Behind a servo motor's stator, one piece carries the rear bearing and everything that faces the rear cover. Datum: its seat on the housing, z = 0, z rearward, on the shaft axis. 20,000 a year.

- Housing end 89 mm square, each corner cut away where both x and y pass 28.3, with an 8 mm radius inside the cut; the rim follows it. Bore 81 mm, 77 x 2 O-ring; countersunk M3 screws at (−23.7, 40.2), (±40.2, −23.7); 3 mm dowel at (23.7, 40.2).
- M4 cover screws pass at (±40.2, 23.7), (±23.7, −40.2). The cover centres on its 77 mm bore, 3 deep.
- Bearing 35 mm outside, from z = −10 to 1, floating, with a 2 mm wave spring behind. A 35 x 1.5 O-ring stops creep. Load 177 N across.
- Sensor bracket: two M3 threads at (±24.5, 0), z = 10.
- M4 earth thread at (17, 25.5), on bare metal.
- A 20 x 7.4 power header, with a 0.6 latch below, passes at (0, −27.6); a 10 mm grommet at (−7.4, 27.5).
- Resin ahead leaves a 43.6 mm opening.

So many bosses and openings on one disc call for die casting. A380 is turned on both sides, then drilled and tapped. Only the rim's edge is painted, which leaves the earth boss bare.

The bearing hub is about 42 mm across, to enter the resin's opening, and starts at z = −11. Its 35.02 mm pocket lets the ring slide. A groove 37.4 mm across squeezes the 1.5 mm cord to 1.2, so it grips the ring without locking it. The pocket's floor at z = 3 leaves the spring its 2 mm.

Four ribs, 2.8 mm thick, tie the hub to the spigot ring. The rim is 3.5 mm thick, enough to sink the M3 heads. On the rear, a ring 76.88 mm across and 3 high centres the cover. Two posts rise to z = 10, and the earth boss is faced at 7.5.

The header's window is cored and widens toward the stator, so the plate finds the header as it is pushed on. As cast, a web closes the middle and takes the sprue; turning opens it to 26 mm.

The part in build123d (millimetres):

```python
"""Rear plate."""

import math
from functools import cache
from build123d import *

FLANGE_T = 10
HOUSING_L = 128
BAND_T = 3.5
PLATE_X = FLANGE_T + HOUSING_L
REAR_BEARING_X = 128
BODY, RIB, RELIEF_R = 44.5, 28.3, 8
GROOVE_FROM, GROOVE_AT, GROOVE_TO, GROOVE_DEEP = 9.7, 16, 19.3, 3
PORT_A, PORT_B = 23.7, 40.2  # every screw and dowel of the body stands in a rib, at these two distances
COVER_SCREWS = [(PORT_B, PORT_A), (-PORT_B, PORT_A), (-PORT_A, -PORT_B), (PORT_A, -PORT_B)]
PLATE_SCREWS = [(-PORT_A, PORT_B), (-PORT_B, -PORT_A), (PORT_B, -PORT_A)]
REAR_DOWEL = (PORT_A, PORT_B)
DOWEL_SLIP = 3.1
M3_CLEAR, M4_CLEAR, M3_SINK, LEAD_IN = 3.4, 4.5, 6.9, 0.3
STOCK = 0.5  # on the machined faces of the die castings
REAR_SEAT_D = 81
SPIGOT_PLAY = 0.04
SPIGOT_L = 7
SEAL_DEEP, SEAL_FROM, SEAL_W = 1.6, 2, 2.7
REAR_BEARING = (15, 35, 11, 21.4, 6)
WAVE_H = 2
CREEP_X, CREEP_D, CREEP_W = REAR_BEARING_X + REAR_BEARING[2] / 2, 37.4, 2  # groove for the O-ring 35 x 1.5 that keeps the floating ring from creeping round
SLOTS = 12
SLOT_PITCH = 360 / SLOTS
TEETH = [SLOT_PITCH * k for k in range(SLOTS)]
SLOT_ANGLES = [tooth + SLOT_PITCH / 2 for tooth in TEETH]
SENSOR_TURN = SLOT_ANGLES[0]
HEADER_Y = -27.6
HEADER_W = 20
HEADER_T = 7.4
LATCH_BARB = 0.6
WINDOW_PLAY = 0.7
PLATE_HUB_D, PLATE_HUB_FROM, PLATE_FLOOR, PLATE_HOLE = 42, REAR_BEARING_X - 1 - PLATE_X, 6, 26
POCKET_TO = REAR_BEARING_X + REAR_BEARING[2] + WAVE_H - PLATE_X
COVER_PILOT_D, COVER_PILOT_H, COVER_PILOT_PLAY = 77, 3, 0.12
POST_R, POST_H = 24.5, 10
POSTS = [(-POST_R, 0), (POST_R, 0)]
EARTH_AT, EARTH_H = (17, 25.5), 7.5
GROMMET_R = 28.5
GROMMET_HOLE = 10
UP = (Align.CENTER, Align.CENTER, Align.MIN)


def turned(point, angle):
    """A point (x, y, ...) turned about the origin."""
    c, s = math.cos(math.radians(angle)), math.sin(math.radians(angle))
    return (point[0] * c - point[1] * s, point[0] * s + point[1] * c, *point[2:])


def mirrored(right):
    """The corners of a right half, followed by those of the left."""
    return right + [(-x, *rest) for x, *rest in reversed(right)]


def outline(corners, plane=Plane.XY):
    """A face through corners (x, y) or (x, y, radius)."""
    area = sum(a[0] * b[1] - a[1] * b[0] for a, b in zip(corners, corners[1:] + corners[:1]))
    with BuildSketch(plane) as sketch:
        Polygon(*[corner[:2] for corner in corners[::1 if area > 0 else -1]], align=None)
        for x, y, *radius in corners:
            if radius and radius[0]:
                fillet(sketch.vertices().sort_by_distance((x, y, 0))[0], radius[0])
    return sketch.sketch


def section(corners):
    """A half section (radius, z), to be revolved about z."""
    return outline(corners, Plane.XZ)


def body_corners(grooves=False):
    """The section of the body: a square with a relief at each corner, and two grooves each in the left and right sides."""
    groove = [(BODY, GROOVE_TO, 0.6), (BODY - GROOVE_DEEP, GROOVE_AT, 0.8), (BODY, GROOVE_FROM, 1)] if grooves else []
    quarter = [(RIB, BODY, 2), (RIB, RIB, RELIEF_R), (BODY, RIB, 1.2), *groove]
    return mirrored(quarter + [(x, -y, r) for x, y, r in reversed(quarter)])


def inset(corners, wall):
    """Corners that run clockwise, moved in by a wall; they keep a radius of 1.2 at least."""
    moved = []
    for before, (x, y, r), after in zip(corners[-1:] + corners, corners, corners[1:] + corners[:1]):
        a, b = Vector(x - before[0], y - before[1]).normalized(), Vector(after[0] - x, after[1] - y).normalized()
        shift = Vector(a.Y + b.Y, -a.X - b.X) * (wall / (1 + a.dot(b)))
        moved.append((x + shift.X, y + shift.Y, r + min(wall, 0.5) if a.cross(b).Z > 0 else max(r - wall, 1.2)))
    return moved


def spigot_profile(seat, root, way):
    """The outside (radius, z) of the spigot for this seat, from its root, with the O-ring's groove and a lead-in."""
    r, floor = (seat - SPIGOT_PLAY) / 2, seat / 2 - SEAL_DEEP
    steps = [(r, 0), (r, SEAL_FROM), (floor, SEAL_FROM), (floor, SEAL_FROM + SEAL_W), (r, SEAL_FROM + SEAL_W), (r, SPIGOT_L - 0.6), (r - 0.6, SPIGOT_L)]
    return [(radius, root + way * z) for radius, z in steps]


GROMMET_AT = turned((0, GROMMET_R), SENSOR_TURN)
POCKET_D = REAR_BEARING[1] + 0.02  # the rear bearing floats
CREEP_FROM, CREEP_TO = CREEP_X - CREEP_W / 2 - PLATE_X, CREEP_X + CREEP_W / 2 - PLATE_X
PLATE_BORE = [
    (POCKET_D / 2 + 0.5, PLATE_HUB_FROM), (POCKET_D / 2, PLATE_HUB_FROM + 0.5), (POCKET_D / 2, CREEP_FROM), (CREEP_D / 2, CREEP_FROM), (CREEP_D / 2, CREEP_TO),
    (POCKET_D / 2, CREEP_TO), (POCKET_D / 2, POCKET_TO), (PLATE_HOLE / 2, POCKET_TO)]
COVER_PILOT = [((COVER_PILOT_D - COVER_PILOT_PLAY) / 2 - less, BAND_T + z) for less, z in ((0.5, COVER_PILOT_H), (0, COVER_PILOT_H - 0.5), (0, 0))]


def header_window():
    """The cored opening for the power header; it widens toward the stator as a lead-in."""
    with BuildPart() as window:
        with BuildSketch(Plane.XY.offset(BAND_T)):
            with Locations((0, HEADER_Y - LATCH_BARB / 2)):
                RectangleRounded(HEADER_W + 2 * WINDOW_PLAY, HEADER_T + LATCH_BARB + 2 * WINDOW_PLAY, 2)
        extrude(amount=-BAND_T, taper=-8)
    return window.part


@cache
def plate_casting():
    """The rear bearing plate as it leaves the die; a web across the middle takes the sprue."""
    tip, hub, back = -SPIGOT_L - STOCK, PLATE_HUB_FROM - STOCK, BAND_T + STOCK
    ring, hub_r = BAND_T + COVER_PILOT_H + STOCK, PLATE_HUB_D / 2
    with BuildPart() as casting:
        loft([outline(body_corners(), Plane.XY.offset(-STOCK)), outline(inset(body_corners(), 0.1), Plane.XY.offset(back))], ruled=True)
        Cylinder(37.5, 20, mode=Mode.SUBTRACT)
        revolve(section([
            (0, POCKET_TO - STOCK), (16.8, POCKET_TO - STOCK, 0.8), (17.2, hub), (hub_r - 0.4, hub, 0.8), (hub_r + 0.2, 0, 1), (35.8, 0, 0.8), (36.3, tip, 0.8),
            (40.9, tip), (41.1, -STOCK), (39.05, back), (38.9, ring), (36.3, ring, 0.8), (36.1, BAND_T, 0.8), (hub_r, BAND_T, 0.8),
            (hub_r - 0.2, PLATE_FLOOR, 0.8), (0, PLATE_FLOOR)]), Axis.Z)
        with BuildSketch(Plane.XY.offset(0.5)):  # ribs
            with PolarLocations(28.5, 4, 45):
                Rectangle(18, 2.8)
        extrude(amount=-5.5, taper=2)
        with BuildSketch(Plane.XY.offset(BAND_T - 0.5)):  # posts for the sensor bracket
            with Locations(*POSTS):
                Circle(3.9)
        extrude(amount=POST_H + STOCK - BAND_T + 0.5, taper=2.5)
        with BuildSketch(Plane.XY.offset(BAND_T - 0.5)):  # earth boss
            with Locations(EARTH_AT):
                Circle(4.7)
        extrude(amount=EARTH_H + STOCK - BAND_T + 0.5, taper=2.5)
        add(header_window(), mode=Mode.SUBTRACT)
    return casting.part


with BuildPart() as plate:
    add(plate_casting())
    revolve(section([
        *PLATE_BORE, (PLATE_HOLE / 2, POST_H), (35.7, POST_H), (35.7, BAND_T + COVER_PILOT_H), *COVER_PILOT, (70, BAND_T), (70, 0),
        *spigot_profile(REAR_SEAT_D, 0, -1), (30, -SPIGOT_L), (30, PLATE_HUB_FROM)]), Axis.Z, mode=Mode.INTERSECT)
    with Locations((*EARTH_AT, EARTH_H)):
        Cylinder(5, 2, align=UP, mode=Mode.SUBTRACT)
    for places, d, top in ((COVER_SCREWS, M4_CLEAR, BAND_T), ([REAR_DOWEL], DOWEL_SLIP, BAND_T), (POSTS, 3, POST_H), ([EARTH_AT], 4, EARTH_H), ([GROMMET_AT], GROMMET_HOLE, BAND_T)):
        with Locations(*[(x, y, top) for x, y in places]):
            CounterSinkHole(d / 2, d / 2 + LEAD_IN, top + 1, 90)
    with Locations(*[(x, y, BAND_T) for x, y in PLATE_SCREWS]):
        CounterSinkHole(M3_CLEAR / 2, M3_SINK / 2, BAND_T + 1, 90)

result = plate.part
```
